- Body of a dental syringe; leads air (5.5) and water (2.75 bar) through two valves to the tip. Light, wiped with disinfectant.
- Datum: centre of the handle joint; z to the tip, y to the back.
- Handle: M15 x 1 female thread below z 0, rim 18.2.
- Hose barbs: M4, 6.5 deep from z -8, at x ±3.25, y 2.4.
- Valve sleeves along y, from y -7.1 to 2: water x -3.25, z 18.5; air x 3.25, z 11.5. Diameters 7.4, 6.95, 6.3; O-rings on them 7.4 and 6.8 across before entry; ports between them at y -1.25. Springs, 3.8 across, seat at y 7.7.
- Sleeve pin: 2 mm, along x at y -5.3, z 15.
- Buttons: necks 7.44 across slide in the mouths of the valve bores, to y -8.3 at rest and -7.1 pressed.
- Tip adapter: M7 x 0.5, foot 6 across at z 23.7; air round it, kept in by an O-ring between z 28.9 and 30.2, 7.6 across before entry; water through an O-ring on the axis.
- Tip's water stub: 1.7 across, through the O-ring on the axis, ends at z 21.65.
- Collar: bore 8.85, outside 11.2, lowest at z 28. Its spring, 7.5 inside and 8.5 outside, stands on the head at z 30.5.
- Room: 22 wide, 20 deep.
- 5,000 a year.

The head must be light and carry many accurate bores, so I turn it from 24 mm bar in 6061-T6, mill it to 19 x 18 mm and anodise it.

The valve bores step from 7.5 to 7 to 6.35 mm. The front ring, 7.4 mm across on its sleeve, passes the pin hole with hardly any squeeze, and the back ring, 6.8 mm, passes the outlet the same way. The last floor stops the sleeve. The bores stand 9.55 mm apart, which leaves 2 mm between them, and the spring wells leave a 1.3 mm back wall.

All passages are straight and lean 3 to 10 degrees. They start in a hose port or in the tip socket, so there are no cross holes to plug. A 7.3 mm gallery round the adapter's foot takes the air; a pocket on the axis takes the water and its separating ring.

A spigot of 8.7 mm, standing in an 11.9 mm recess, guides the collar. The recess floor at z 28 is its stop.

CAD program (CadQuery, mm):

```python
"""Head."""

import math
import cadquery as cq

DRILL_CONE = math.tan(math.radians(31))  # rise of a 118 degree point over its radius
BREAK = 0.2
HEAD_D, HEAD_LENGTH, HEAD_WIDTH, HEAD_DEPTH = 24, 30.5, 19, 18
SEAM_D, HEAD_TOP_D, BELT_FROM, BELT_TO = 18.2, 13.8, 10, 20.5
BOSS_D = 15
BOSS_LENGTH = 8
BOSS_RELIEF_D = 13.6
BOSS_RELIEF = 1.5
RECESS_D, RECESS_DEPTH = 11.9, 2.5
SPIGOT_D = 8.7  # stands in the recess, guides the collar's foot and carries its spring
SOCKET_D = 7
SOCKET_FLOOR = 23.7
SOCKET_SEAL_D, SOCKET_SEAL_DEPTH, SOCKET_MOUTH_D, SOCKET_LEAD = 7.2, 1.6, 7.5, 0.3
GALLERY_D, GALLERY = 7.3, 1.5  # thread relief, and the air's way round the adapter's foot
POCKET_D, POCKET_DEPTH, POCKET_MOUTH_D = 3.35, 1.2, 3.5  # for the separating ring
SUMP_D, SUMP_DEPTH = 2, 0.9  # the water stub ends here, past the ring wherever pressure pushes it
GROOVE = 1.3  # for O-rings of 1 mm cord
RECESS_FLOOR = HEAD_LENGTH - RECESS_DEPTH
THREAD_TOP, THREAD_END = HEAD_LENGTH - SOCKET_SEAL_DEPTH, SOCKET_FLOOR + GALLERY
POCKET_FLOOR = SOCKET_FLOOR - POCKET_DEPTH
HEAD_OUTLINE = [(BOSS_D - 1.2, -BOSS_LENGTH), (BOSS_D, 0.6 - BOSS_LENGTH), (BOSS_D, 0), (SEAM_D, 0), (HEAD_D, BELT_FROM),
                (HEAD_D, BELT_TO), (HEAD_TOP_D, HEAD_LENGTH)]
SOCKET_OUTLINE = [(SOCKET_MOUTH_D, HEAD_LENGTH), (SOCKET_SEAL_D, HEAD_LENGTH - SOCKET_LEAD), (SOCKET_SEAL_D, THREAD_TOP),
                  (SOCKET_D, THREAD_TOP), (SOCKET_D, THREAD_END), (GALLERY_D, THREAD_END), (GALLERY_D, SOCKET_FLOOR)]
POCKET_OUTLINE = [(POCKET_MOUTH_D, SOCKET_FLOOR), (POCKET_D, SOCKET_FLOOR - BREAK), (POCKET_D, POCKET_FLOOR)]
VALVE_X = 3.25
PIN_Z = 15
STAGGER = 3.5
VALVES = [(-VALVE_X, PIN_Z + STAGGER), (VALVE_X, PIN_Z - STAGGER)]  # water, air
SPOT_D, SPOT_DEPTH = 8.2, 0.2
PIN_D = 2
PIN_DEPTH = 3.7
PIN_Y, PIN_BACK = PIN_DEPTH - HEAD_DEPTH / 2, PIN_DEPTH + PIN_D / 2
LAND = 0.6
BACK_GROOVE = 9.1
PIN_PLAY = 0.15  # pushed home on its stop, a valve sleeve leaves this much on each side of the pin
SEAT = BACK_GROOVE + GROOVE + LAND
BORES = [(7.5, 7.3, PIN_BACK), (7, 6.8, 8.7), (6.35, 6.2, SEAT + PIN_PLAY)]  # reamer, drill, drilled depth
REAM_SHORT, CHAMBER_D, CHAMBER_DEPTH, WELL_D, WELL_DEPTH = 0.5, 5.6, 14, 4.2, 16.7
LEAD_IN = math.tan(math.radians(30))
BARB_THREAD_D = 4
BARB_CORE_D = 3.3
BARB_TAP_DEPTH = 7.7
BARB_CORE_DEPTH = 9
BARB_Y, INLET_Z = 2.4, BARB_CORE_DEPTH - BOSS_LENGTH
PASSAGES = [  # diameter, depth, start and direction
    (2.2, 15.1, cq.Location((-VALVE_X, BARB_Y, INLET_Z), (1, 0, 0), -3)),  # water inlet
    (1.6, 8.1, cq.Location((VALVE_X, BARB_Y, INLET_Z), (1, 0, 0), -5)),  # air inlet
    (1.1, 3, cq.Location((0, -0.4, POCKET_FLOOR), (1, 0, 0), 170)),  # water outlet
    (SUMP_D, SUMP_DEPTH, cq.Location((0, 0, POCKET_FLOOR), (1, 0, 0), 180)),
    (1.5, 9.1, cq.Location((0, 0, 0), (0, 0, 1), -17)
     * cq.Location((2.82, 0, SOCKET_FLOOR), (0, 1, 0), 170))]  # air outlet


def half_section(outline, solid=True):
    """The profile to revolve about z; a solid one is closed along the axis."""
    points = [(0, outline[0][1]), *outline, (0, outline[-1][1])] if solid else outline
    return cq.Workplane("XZ").polyline([(d / 2, z) for d, z in points]).close()


def groove(root_d, rim_d, start, width=GROOVE):
    return half_section([(root_d, start), (rim_d, start), (rim_d, start + width), (root_d, start + width)], solid=False)


def drilled(d, mouth, end):
    """The half section of a hole from z = mouth to z = end, with the drill's point beyond it."""
    point = end + math.copysign(d / 2 * DRILL_CONE, end - mouth)
    return half_section([(0, mouth), (d, mouth), (d, end), (0, point)], solid=False)


valve_bore = cq.Workplane("XY").circle(SPOT_D / 2).extrude(SPOT_DEPTH)
for reamer, drill, depth in BORES:
    valve_bore = (
        valve_bore
        .union(cq.Workplane("XY").circle(reamer / 2).extrude(depth - REAM_SHORT))
        .union(cq.Workplane("XY").circle(drill / 2).extrude(depth))
    )
for (_, mouth, depth), (next_d, *_) in zip(BORES, BORES[1:]):
    lead_in = half_section([(mouth, depth), (next_d, depth + (mouth - next_d) / 2 / LEAD_IN)])
    valve_bore = valve_bore.union(lead_in.revolve(360, (0, 0, 0), (0, 1, 0)))
valve_bore = (
    valve_bore
    .union(drilled(CHAMBER_D, 0, CHAMBER_DEPTH).revolve(360, (0, 0, 0), (0, 1, 0)))
    .union(cq.Workplane("XY").circle(WELL_D / 2).extrude(WELL_DEPTH))
    .rotate((0, 0, 0), (1, 0, 0), -90)
)

head = (
    half_section(HEAD_OUTLINE).revolve(360, (0, 0, 0), (0, 1, 0))
    .faces(">Z").edges().fillet(0.5)
    .cut(groove(BOSS_RELIEF_D, BOSS_D, -BOSS_RELIEF, BOSS_RELIEF).revolve(360, (0, 0, 0), (0, 1, 0)))
    .intersect(cq.Workplane("XY").box(HEAD_WIDTH, HEAD_DEPTH, 3 * HEAD_LENGTH))
    .cut(groove(SPIGOT_D, RECESS_D, RECESS_FLOOR, RECESS_DEPTH).revolve(360, (0, 0, 0), (0, 1, 0)))
    .cut(half_section(SOCKET_OUTLINE + POCKET_OUTLINE).revolve(360, (0, 0, 0), (0, 1, 0)))
)
for x, z in VALVES:
    head = head.cut(valve_bore.translate((x, -HEAD_DEPTH / 2, z)))
head = head.cut(
    cq.Workplane("YZ", origin=(0, PIN_Y, PIN_Z)).circle(PIN_D / 2).extrude(HEAD_WIDTH / 2, both=True)
)
ports = [(d, depth, cq.Location((x, BARB_Y, -BOSS_LENGTH))) for x, _ in VALVES
         for d, depth in ((BARB_THREAD_D, BARB_TAP_DEPTH), (BARB_CORE_D, BARB_CORE_DEPTH))]
for d, depth, place in ports + PASSAGES:
    hole = drilled(d, -1, depth).revolve(360, (0, 0, 0), (0, 1, 0))
    head = head.cut(cq.Workplane(obj=hole.val().moved(place)))

result = head
```
